Eight of these carry a 60 mm fan of roughly 100 g inside its housing and keep its 207 Hz running vibration, mostly sideways, out of a server. Each is fixed in a 4.3 mm hole through a flange 3.7 to 3.9 mm thick, and bears on a flat floor 2.4 mm from the flange's outer face, inside a locating ring of 6.6 mm bore and 1.2 mm height. For the four at the inlet end, an oval slot 3 mm wide breaks the floor and the ring, and leaves about a sixth of the pad's rim without support. The fan has 0.5 mm of room sideways, the air reaches 60 °C, and 1.6 million pieces a year must go in by hand or by a simple machine without glue.

Softness sideways is what counts, so the pad is a thin ring: 6.6 mm outside, 5 mm inside, on a 0.8 mm floor. It is 3 mm tall in a 2.4 mm gap, so it is always squeezed by 20% and the fan can't rattle. With TPE of 40 Shore A at about 1.7 MPa, the ring pushes back with 1.7 x 14.6 x 0.6/2.2 = 6.8 N on a whole floor. That is 11.3 N/mm, and about 9.4 N/mm over the inlet end's slots; the two ends share 1.2 mm of squeeze and must balance, so each pad settles at 1.2/(1/11.3 + 1/9.4) = 6.2 N.

The stem has six ribs, 4.7 mm across, that press into the 4.3 mm hole. Their barbs reach 5.2 mm across just beyond the flange and taper towards the tip to lead in. Gaps between the ribs and a 2.2 mm bore give the rubber somewhere to go as it passes the hole.

The ribs run along the pull, so the part is moulded with one parting line under the pad and the soft barbs strip out of the core.

The part in CadQuery (millimetres):

```python
"""Isolator."""

import cadquery as cq

FLANGE_T = 3.5
PAD_D, PAD_BORE, PAD_T, PAD_FLOOR = 6.6, 5, 3, 0.8  # isolator, 40 Shore A
STEM_D, STEM_BORE, STEM_L, STEM_RIB_D, STEM_BARB_D = 3.9, 2.2, 5.6, 4.7, 5.2

stem = (
    cq.Workplane("XZ")
    .polyline([
        (0, -STEM_L),
        (STEM_D / 2 - 0.2, -STEM_L),
        (STEM_BARB_D / 2, -FLANGE_T - 0.5),
        (STEM_RIB_D / 2, -FLANGE_T - 0.4),
        (STEM_RIB_D / 2, 0),
        (0, 0),
    ])
    .close()
    .revolve(360, (0, 0, 0), (0, 1, 0))
)

# six barbed ribs are left standing
ribs = cq.Workplane("XY").circle(STEM_D / 2).extrude(-STEM_L)
for angle in (0, 120, 240):
    ribs = ribs.union(
        cq.Workplane("XY")
        .transformed(rotate=(0, 0, angle))
        .rect(2 * PAD_D, 1)
        .extrude(-STEM_L)
    )

pad = cq.Workplane("XY").circle(PAD_D / 2).extrude(PAD_T)

isolator = (
    stem.intersect(ribs)
    .union(pad)
    .faces(">Z").workplane()
    .hole(STEM_BORE)
    # the pad is a thin ring, soft sideways
    .faces(">Z").workplane()
    .hole(PAD_BORE, PAD_T - PAD_FLOOR)
)

result = isolator
```
